Two of these parts, one on each side, form a robot's forearm between elbow servo and hand, and with four in each robot the yearly need is 80. From the elbow axis, the servo's horn faces are 22.5 mm either side of the middle, with 8 mm pilots and M2.5 threads on a 16 mm circle; the hand's flat top is 163 mm down, with M2.5 threads 10.5 mm from the middle and 5 mm ahead and behind; thin covers lie 28.7 mm from the middle and need fixings 12.5 mm ahead and behind, at 50 and 120 mm down. Screw heads of 4.7 mm on the elbow's bracket stand out to 23.1 mm from the middle, 18 mm behind and 16.8 mm below the axis; the forearm bends 130° forward, and the servo's 5 N m peak, used when the robot pushes itself up, is shared by the pair.

Each side is a flat strap with one folded foot, in 2 mm aluminium 5052-H32. It is symmetrical front to back, so the same plate, turned round, serves both sides of both arms.

The inner face is 22.7 mm from the middle, 0.2 mm off the horn. At the elbow the plate is 28 mm wide with a full round end, which passes 1.6 mm in front of the bracket's screw heads. Further down it widens to 37 mm.

Two windows lighten it. Beside the upper one, two 9.5 mm strips remain, and half the peak torque, 2.5 N m, puts about 6 MPa in them.

The 18 mm foot turns inward onto the hand and takes two screws. Four 4.2 mm holes hold clinched standoffs for the covers, so no loose nuts are needed inside the arm. Their centres are 6 mm from the plate's long edges, the least that such standoffs need. This sets the width of 37 mm: at 36 mm they would be 0.5 mm too close, and the edge could bulge as they are pressed in.

The model, in FreeCAD:

```python
"""Forearm plate."""

import math

import FreeCAD as App
import Part
from FreeCAD import Vector

SHEET = 2
M25_CLEAR = 2.7
CLINCH_D = 4.2  # self-clinching standoffs and nuts
PILOT_PLAY = 0.1
FORK_PLAY = 0.2  # a side
SMALL_HORN_Z = 22.5
SMALL_CASE_R = 14
SMALL_RING_R = 8
SMALL_PILOT_D = 8
FORE_SCREWS = (12.5, (-50, -120))
FORE_HALF, FORE_FOOT, FORE_FOOT_SCREW = 18.5, 18, (10.5, 5)  # the half width keeps the clinch holes' centres 6 from the edges
FORE_IN = SMALL_HORN_Z + FORK_PLAY
WRIST_Z = -163


def edges_at(shape, *points):
    """The edges whose centres lie at the points."""
    return [e for e in shape.Edges if any((e.CenterOfMass - p).Length < 1e-3 for p in points)]


def pairs(x, ys):
    return [(s * x, y) for y in ys for s in (1, -1)]


def ring(radius, count=8):
    turns = [math.radians(360 * k / count) for k in range(count)]
    return [(radius * math.cos(a), radius * math.sin(a)) for a in turns]


def window(length, y0, y1, z0, z1, r):
    """A cutter along x with rounded corners."""
    box = Part.makeBox(length, y1 - y0, z1 - z0, Vector(0, y0, z0))
    return box.makeFillet(r, [e for e in box.Edges if e.BoundBox.XLength > length / 2])


def circles(length, d, points):
    """Round cutters along x at points (y, z)."""
    return [Part.makeCylinder(d / 2, length, Vector(0, y, z), Vector(1, 0, 0)) for y, z in points]


SMALL_RING = ring(SMALL_RING_R)


def make_forearm_plate():
    out, r = FORE_IN + SHEET, SMALL_CASE_R

    # the folded sheet
    section = [
        (out - FORE_FOOT, WRIST_Z),
        (out, WRIST_Z),
        (out, r),
        (FORE_IN, r),
        (FORE_IN, WRIST_Z + SHEET),
        (out - FORE_FOOT, WRIST_Z + SHEET),
    ]
    wire = Part.makePolygon([Vector(x, -FORE_HALF, z) for x, z in section + section[:1]])
    sheet = Part.Face(wire).extrude(Vector(0, 2 * FORE_HALF, 0))
    sheet = sheet.makeFillet(SHEET, edges_at(sheet, Vector(FORE_IN, 0, WRIST_Z + SHEET)))
    sheet = sheet.makeFillet(2 * SHEET, edges_at(sheet, Vector(out, 0, WRIST_Z)))

    # the outline seen along x
    half = [(FORE_HALF, WRIST_Z), (FORE_HALF, -40), (r, -24), (r, 0)]
    points = [Vector(0, -y, z) for y, z in half[::-1]] + [Vector(0, y, z) for y, z in half]
    lines = [Part.LineSegment(a, b).toShape() for a, b in zip(points, points[1:])]
    top = Part.Arc(points[-1], Vector(0, 0, r), points[0]).toShape()
    outline = Part.Face(Part.Wire(lines + [top])).extrude(Vector(out, 0, 0))
    bends = [Vector(out / 2, s * y, z) for y, z in half[1:3] for s in (1, -1)]
    outline = outline.makeFillet(10, edges_at(outline, *bends))
    plate = sheet.common(outline)

    cutters = circles(out, SMALL_PILOT_D + PILOT_PLAY, [(0, 0)])
    cutters += circles(out, M25_CLEAR, SMALL_RING)
    cutters.append(window(out, -9, 9, -111, -59, 6))
    cutters.append(window(out, -11, 11, -152, -129, 5))
    cutters += circles(out, CLINCH_D, pairs(*FORE_SCREWS))
    for s in (1, -1):
        foot_screw = Vector(FORE_FOOT_SCREW[0], s * FORE_FOOT_SCREW[1], WRIST_Z)
        cutters.append(Part.makeCylinder(M25_CLEAR / 2, SHEET, foot_screw))
    return plate.cut(cutters).removeSplitter()


result = make_forearm_plate()
Part.show(result)
```
